Each of four hoppers on a spreading robot needs a base that ties it to the frame and takes the metering unit below. The middle of the outlet is the datum; +x is rearward.

- Two level frame tubes, 25 mm wide, run across at x = −217.5 and x = 85.5. The front one has M5 threads on top at y = ±55.
- A third tube runs across above the front one, its axis 197.5 mm over the tops of these two. Two M5 screws hold the hopper's front wall to it.
- The hopper's sheet funnel ends in a foot 138 × 102 mm around the outlet.
- The metering unit has a mouth of 132 × 96 mm and a flange 144 × 136 mm. It is held from below by M4 screws at (±50, ±61).
- Hopper and granules weigh 29 kg.
- Hoppers stand 200 mm apart.
- Fertilizer lies on it for days.

Quantity: 80 a year.

Fertilizer rules out plain steel, so this is 304 sheet, 2.66 mm thick, laser cut and left flat. It measures 328 × 140 mm: long enough to cover both frame tubes, and wide enough for the meter's flange.

By itself the sheet would not carry the load. With 290 N at the outlet, the two strips beside the opening would see over 300 MPa. The funnel is therefore welded on all round its foot, and its walls do the carrying: at the rear through the foot, which ends 4 mm from the tube, and at the front through the wall that is screwed to the upper tube.

The outlet is 132 × 96 mm, the same as the meter's mouth, so no ledge forms between the two. The M4 points are 5.4 mm holes for clinch nuts. They lie outside the funnel's foot, so the meter comes off from below and no thread meets the granules. Two 5.5 mm holes take the front screws; the rear end only rests on its tube. A second opening, 100 × 96 mm, under the front slope takes out 0.2 kg.

CAD program (build123d, mm):

```python
"""Hopper seat."""

from build123d import *

GA12 = 2.66
CLEAR = {3: 3.4, 4: 4.5, 5: 5.5, 6: 6.6, 8: 9}  # clearance holes; a hole at the screw's own size is tapped
CLINCH_HOLE = {3: 4.2, 4: 5.4, 5: 6.4}
TUBE = 25
IMPLEMENT_X = (642, 970)
FRONT_X = IMPLEMENT_X[0] + TUBE / 2
OUTLET_X = 872
HOPPER_FRONT = IMPLEMENT_X[0] + TUBE - OUTLET_X
OUTLET = (132, 96)
SEAT_W = 140
HOPPER_SCREW_Y = 55
METER_SCREWS = (100, 122)
Z = Vector(0, 0, 1)
BOTH = (-1, 1)
ON_BASE = (Align.CENTER, Align.CENTER, Align.MIN)
CUT = Mode.SUBTRACT


def corners_of(length, width, z=0):
    return [Vector(i * length / 2, j * width / 2, z) for i in BOTH for j in BOTH]


def rods(points, way, d, length, mode=Mode.ADD):
    with Locations(*[Plane(Vector(p), z_dir=way).location for p in points]):
        Cylinder(d / 2, length, align=ON_BASE, mode=mode)


def drill(points, way, d, depth):
    rods(points, way, d, depth, CUT)


def prism(sketch, plane, start, end, mode=Mode.ADD):
    extrude(plane.offset(start) * sketch, end - start, dir=plane.z_dir, mode=mode)


def rounded(length, width, radius, at=(0, 0)):
    with BuildSketch() as shape:
        with Locations(at):
            RectangleRounded(length, width, radius)
    return shape.sketch


front, rear = (x - OUTLET_X for x in IMPLEMENT_X)
with BuildPart() as seat:
    prism(rounded(rear - front, SEAT_W, 4, ((front + rear) / 2, 0)), Plane.XY, 0, GA12)
    prism(rounded(*OUTLET, 3), Plane.XY, 0, GA12, CUT)
    prism(rounded(100, OUTLET[1], 8, (HOPPER_FRONT + 60, 0)), Plane.XY, 0, GA12, CUT)
    drill(corners_of(*METER_SCREWS), Z, CLINCH_HOLE[4], GA12)
    drill([(FRONT_X - OUTLET_X, side * HOPPER_SCREW_Y, 0) for side in BOTH], Z, CLEAR[5], GA12)

result = seat.part
```
